- Shows a small lamp's light as a bar on the front of a household dock.
- Datum: centre of a slot in the housing's outer front face. The slot is 20.2 × 5.2 mm with round ends, through a wall 3.0 mm thick.
- The visible face is flush with the housing.
- It goes in from inside and must not be pushed out through the slot.
- The lamp is a 3 mm LED, 5.3 mm long over its dome, with a collar 3.8 mm across and 1 mm thick at the back. It lies on the slot's axis and this part has to hold it.
- Indoor use, wiped with a damp cloth; no load beyond a fingertip.
- Yearly need: 60,000.

The part has to pass light, fill a slot and carry the lamp, so one moulding in tinted, light-diffusing polycarbonate does all three. The face is 20 × 5 mm, leaving 0.1 mm all round, and reaches through the wall to end flush.

Behind the wall a flange of 24 × 9 mm, 1.4 mm thick, stops it from going through and gives a surface to bond. A round boss on its back has a 3.1 mm bore, 4.6 mm deep. The lamp's collar rests on the boss's end, which leaves 0.3 mm before the dome. The lamp is loose in the bore by 0.1 mm, so a drop of glue at the collar has to hold it. Everything draws along one axis, so a plain two-plate mould is enough.

Only 4.4 mm of plastic lies in front of the lamp, little for spreading light over 20 mm. In a clear grade, light leans at most 39° from the axis, which is 3.6 mm sideways in 4.4 mm; from a 3.1 mm bore it would light little more than the middle 10 mm. That is why the grade must diffuse. Even then the ends will be dimmer than the middle; how much needs a test.

CAD program (CadQuery, mm):

```python
"""Light pipe. The datum, the slot's centre in the outer face, lies at (0, -260, 290); the front is toward -y, and +z is up."""

import math
import cadquery as cq

DRAFT = 0.5

TOWER_D = 260
LIGHT_W, LIGHT_H, LIGHT_Z = 20, 5, 290


def taper(height, lean=DRAFT):
    return abs(height) * math.tan(math.radians(lean))


def rearward(y):
    """A workplane at y that faces +y, centred on the light; its local y runs along x."""
    return cq.Workplane("ZX", origin=(0, y, LIGHT_Z))


lens = (
    cq.Workplane("XZ", origin=(0, -TOWER_D + 3.1, LIGHT_Z))
    .slot2D(LIGHT_W, LIGHT_H)
    .extrude(3.1, taper=DRAFT)
)
flange = rearward(-TOWER_D + 3).slot2D(LIGHT_W + 4, LIGHT_H + 4, 90).extrude(1.4, taper=DRAFT)
post = rearward(-TOWER_D + 4).circle(2.8 + taper(5)).extrude(5, taper=DRAFT)
bore = rearward(-TOWER_D + 4.4).circle(3.1 / 2).extrude(4.6)

result = lens.union(flange).union(post).cut(bore)
```
